Two 80 mm fans cool a robot's electronics through its upright tail panel. Each needs an outside cover that lets air through and keeps falling rain out; 240 a year in all.

Datum: the fan's axis on the panel's outer face. The panel has six 22.3 mm holes on a 52 mm circle. Four M4 screws on a 71.5 mm square run from the cover through panel, filter and fan. A rubber bumper lies 47 mm below the axis, and another fitting 52 mm above it. The cover may stand 15 mm off the panel at most, or it would be struck when the bumper is squeezed. The fan moves 64 m³/h in free air. No one washes the robot with a jet.

Sloping slats let air pass and turn rain back. The part is a plate, 86 mm square and 4 mm thick, which takes the four screws and fits between bumper and upper fitting. A round boss raises the middle to 8 mm, so the slats are deep enough without thickening the corners.

Seven slots at 9.5 mm pitch lean by 40°, with their outer ends low, so water runs outward. Over 8 mm of depth each slot drops 8 × tan 40° = 6.7 mm, and its opening is 6.8 mm high: level drops find almost no straight way in. The slats are 2 mm thick.

The slots lie within a 76 mm circle that covers all the panel's holes. They leave about 2,400 mm² for the air, and the slats cover part of the panel's holes, so the fan will give less than its free flow; that is to be measured.

Slanted slots would complicate a mould, and a printer makes them at no extra cost. PA12, painted.

CAD program (CadQuery, mm):

```python
"""Louvre, drawn lying on its back: the origin is the fan's axis on the panel's outer face, z points out of the panel, and y points up."""

import cadquery as cq

FAN_SIZE = 80
FAN_PITCH = 71.5
FAN_BORE = 76
LOUVRE_T = 4
CLEAR = {4: 4.5}


def make_louvre():
    louvre = (
        cq.Workplane("XY")
        .rect(FAN_SIZE + 6, FAN_SIZE + 6)
        .extrude(LOUVRE_T)
        .edges("|Z")
        .fillet(6)
        .faces(">Z")
        .workplane(origin=(0, 0, LOUVRE_T))
        .rarray(FAN_PITCH, FAN_PITCH, 2, 2)
        .hole(CLEAR[4])
    )
    throat = cq.Workplane("XY").circle(FAN_BORE / 2 + 2).extrude(2 * LOUVRE_T)

    # the slats shed rain outward
    gap = cq.Workplane("XY").box(FAN_BORE + 2, 5.2, 30).rotate((0, 0, 0), (1, 0, 0), 40).val()
    gaps = (
        cq.Workplane("XY", origin=(0, 0, LOUVRE_T))
        .rarray(1, 9.5, 1, 7)
        .eachpoint(lambda loc: gap.moved(loc))
    )
    openings = cq.Workplane("XY").circle(FAN_BORE / 2).extrude(2 * LOUVRE_T).intersect(gaps)

    return louvre.union(throat).cut(openings)


result = make_louvre()
```
